Fitters must reach pipework behind the lower wall of a cleaning line, but operators must not. This cover closes one such opening. Widths are from its middle, heights from the floor, depths outward from the frame's face.

- Bay width 930 mm, with another cover beginning at its edge; lower edge of the frame at 100 mm.
- Two fixed hooks at ±315 mm: shoulders at 1,073.8 mm, each with an upright pointed tongue 3 mm wide, 5 mm deep and 8 mm high, centred 8.5 mm out.
- Two M5 threaded standoffs at ±405 mm, height 140 mm, ending 18.8 mm out.
- A fixed panel begins at 1,085 mm above.
- Two bought snap-in pulls, each with a neck of 100 x 28 mm.
- It counts as a fixed guard, so opening must need a tool.
- Splashes of water and mild chemicals; 24 a year.

One person should be able to lift this cover off, so it is a shallow tray of 1.2 mm 304 sheet, laser-cut and folded. Flanges 20 mm deep on all four sides stiffen the face and bring it onto the standoffs. It is 927 mm wide, which leaves 3 mm between neighbours.

The top flange rests on the hooks' shoulders at 1,073.8 mm. Its slots are 15 x 5.6 mm: 6 mm of sideways play on each side makes hanging easy, while 0.3 mm front and back keeps the face in line. Lifting 8 mm frees the tongues and still leaves 2 mm under the panel above.

Two 6.5 mm holes at the bottom take M5 screws, which make it a fixed guard. The pull openings, 100.4 x 28.4 mm, sit at 860 mm, high on the panel and 265 mm either side of the middle.

CAD program (FreeCAD, mm):

```python
"""Unload service panel."""

import FreeCAD as App
import Part
from FreeCAD import Vector
import math

SKIN = 1.2
BASE = 100
PANEL_GAP = 3
SERVICE_SEAMS = (870, 2180, 3430, 4680, 5930, 7275, 8280, 9210)
SERVICE_TOP, SERVICE_DEPTH, HOOK_IN, PULL_IN, PULL_Z = 1075, 20, 150, 200, 860
SERVICE_SCREW_IN, SERVICE_SCREW_Z = 60, 140
X, Y, Z = Vector(1, 0, 0), Vector(0, 1, 0), Vector(0, 0, 1)
SIDES = (-1, 1)


def around(size, middle=0):
    return middle - size / 2, middle + size / 2


def brick(x, y, z):
    """A block between the limits x, y and z."""
    return Part.makeBox(x[1] - x[0], y[1] - y[0], z[1] - z[0], Vector(x[0], y[0], z[0]))


def flange(root, out, up, length, height, t):
    """A flange bent at right angles, inside radius t. root is the middle of the flat's outer edge."""
    along = out.cross(up)
    start = root - along * (length / 2)

    def point(a, b):
        return start + out * a + up * b

    def bend(r):
        c = r * math.sqrt(0.5)
        return Part.Arc(point(0, 2 * t - r), point(c, 2 * t - c), point(r, 2 * t)).toShape()

    straight = Part.makePolygon([point(2 * t, 2 * t), point(2 * t, height), point(t, height), point(t, 2 * t)])
    end = Part.makeLine(point(0, t), point(0, 0))
    section = Part.Wire([bend(2 * t)] + straight.Edges + [bend(t), end])
    return Part.Face(section).extrude(along * length)


def pan(x, y, z, t):
    """Folded sheet in the box x, y, z: flat on the face that looks along -Y, with a flange on each of its four sides."""
    x0, x1 = x[0] + 2 * t, x[1] - 2 * t
    z0, z1 = z[0] + 2 * t, z[1] - 2 * t
    outer, height = y[0], y[1] - y[0]
    x_mid, z_mid = (x0 + x1) / 2, (z0 + z1) / 2
    flat = brick((x0, x1), (outer, outer + t), (z0, z1))
    flanges = [
        flange(Vector(x0, outer, z_mid), -X, Y, z1 - z0, height, t),
        flange(Vector(x1, outer, z_mid), X, Y, z1 - z0, height, t),
        flange(Vector(x_mid, outer, z0), -Z, Y, x1 - x0, height, t),
        flange(Vector(x_mid, outer, z1), Z, Y, x1 - x0, height, t),
    ]
    return flat.multiFuse(flanges).removeSplitter()


SCREW_HOLE = 5.5
PULL_NECK = (100, 28)
SERVICE_WIDTHS = [b - a for a, b in zip(SERVICE_SEAMS, SERVICE_SEAMS[1:])]
TONGUE_Y = -8.5
width = SERVICE_WIDTHS[6]

panel = pan(around(width - PANEL_GAP), (-SERVICE_DEPTH, 0), (BASE, SERVICE_TOP), SKIN)
for side in SIDES:
    neck = brick(around(PULL_NECK[0] + 0.4, side * (width / 2 - PULL_IN)), (-SERVICE_DEPTH, 0), around(PULL_NECK[1] + 0.4, PULL_Z))
    hook = brick(around(15, side * (width / 2 - HOOK_IN)), around(5.6, TONGUE_Y), (SERVICE_TOP - SKIN, SERVICE_TOP))
    screw = Part.makeCylinder((SCREW_HOLE + 1) / 2, SKIN, Vector(side * (width / 2 - SERVICE_SCREW_IN), -SERVICE_DEPTH, SERVICE_SCREW_Z), Y)
    panel = panel.cut(neck).cut(hook).cut(screw)

result = panel
Part.show(result)
```
